This hand-operated lock holds a drone's folding arm straight while 33 N m bends the joint, and is done up with wet gloves to about 3 N m. Taking the joint's face as zero, the outer half has an M42 x 2 male thread from 0 to 10 mm; the inner half has a head 39.5 mm across reaching back 14 mm, then a 33.9 mm shank on which rivet heads begin at 43 mm, and a rubber pellet stands 0.4 mm proud of the head at 9 mm back and should drag on the lock when it is home. Opened, the lock stays on the shank and must uncover everything outward of 12 mm back; 1,800 a year, outdoors in spray.

A union nut suits these two halves: a lip bears behind the head while the thread draws the outer half in. I turn it from 6061 tube, flute it on the mill and anodise it.

It is 27 mm long. Slid back against the rivet heads, its front edge lies 16 mm behind the joint, clear of the 12 mm asked for. The 3 mm lip has a 34.1 mm bore to run on the shank. Eleven millimetres of thread cover the mating 10 mm, so it opens in five turns.

The 39.6 mm bore squeezes the pellet. A 2 mm cone, opening to 41.4 mm, leads it over the rubber without shearing it, and a relief behind the thread gives the tool its run-out.

Sixteen flutes 0.9 mm deep give wet gloves a grip on the 47 mm outside. They leave 1.4 mm of wall over the relief; 33 N m makes about 16 MPa there.

The model, in CadQuery:

```python
"""Lock sleeve. z = 0 is the rear end of its lip, 17 mm behind the joint's face when locked; z runs outward along the arm."""

import cadquery as cq

LEAD = 0.5  # lead-in chamfer
LOCK_D = 42
LOCK_THREAD = 11
LOCK_RELIEF = 3.5
HEAD_D = 39.5
SLEEVE_D = 47
SLEEVE_L = 27
SLEEVE_LIP = 3
FLUTE_COUNT, FLUTE_D, FLUTE_R, FLUTE_FROM = 16, 6.35, 25.8, 6
RAMP_D, RAMP_L = 41.4, 2  # a cone leads the sleeve's bore over the pellet
COLLAR_BORE = 34
SOCKET_D = COLLAR_BORE - 0.1


def spin(profile):
    """Revolves a half section of (diameter, z) about z."""
    return (
        cq.Workplane("XZ")
        .polyline([(d / 2, z) for d, z in profile])
        .close()
        .revolve(360, (0, 0, 0), (0, 1, 0))
    )


LIP_BORE, RELIEF_TO = SOCKET_D + 0.2, SLEEVE_L - LOCK_THREAD
RELIEF_FROM = RELIEF_TO - LOCK_RELIEF
SLEEVE_OUTSIDE = [(SLEEVE_D - 2, SLEEVE_L), (SLEEVE_D, SLEEVE_L - 1), (SLEEVE_D, 1), (SLEEVE_D - 2, 0)]
SLEEVE_INSIDE = [(LIP_BORE + 2 * LEAD, 0), (LIP_BORE, LEAD), (LIP_BORE, SLEEVE_LIP - LEAD), (LIP_BORE + 2 * LEAD, SLEEVE_LIP), (HEAD_D + 0.1, SLEEVE_LIP),
                 (HEAD_D + 0.1, RELIEF_FROM - RAMP_L), (RAMP_D, RELIEF_FROM), (LOCK_D + 0.4, RELIEF_FROM), (LOCK_D + 0.4, RELIEF_TO), (LOCK_D, RELIEF_TO), (LOCK_D, SLEEVE_L)]

flutes = (
    cq.Workplane("XY", origin=(0, 0, FLUTE_FROM))
    .polarArray(FLUTE_R, 180 / FLUTE_COUNT, 360, FLUTE_COUNT)
    .circle(FLUTE_D / 2)
    .extrude(SLEEVE_L + 1 - FLUTE_FROM)
)
sleeve = spin(SLEEVE_OUTSIDE + SLEEVE_INSIDE).cut(flutes)

result = sleeve
```
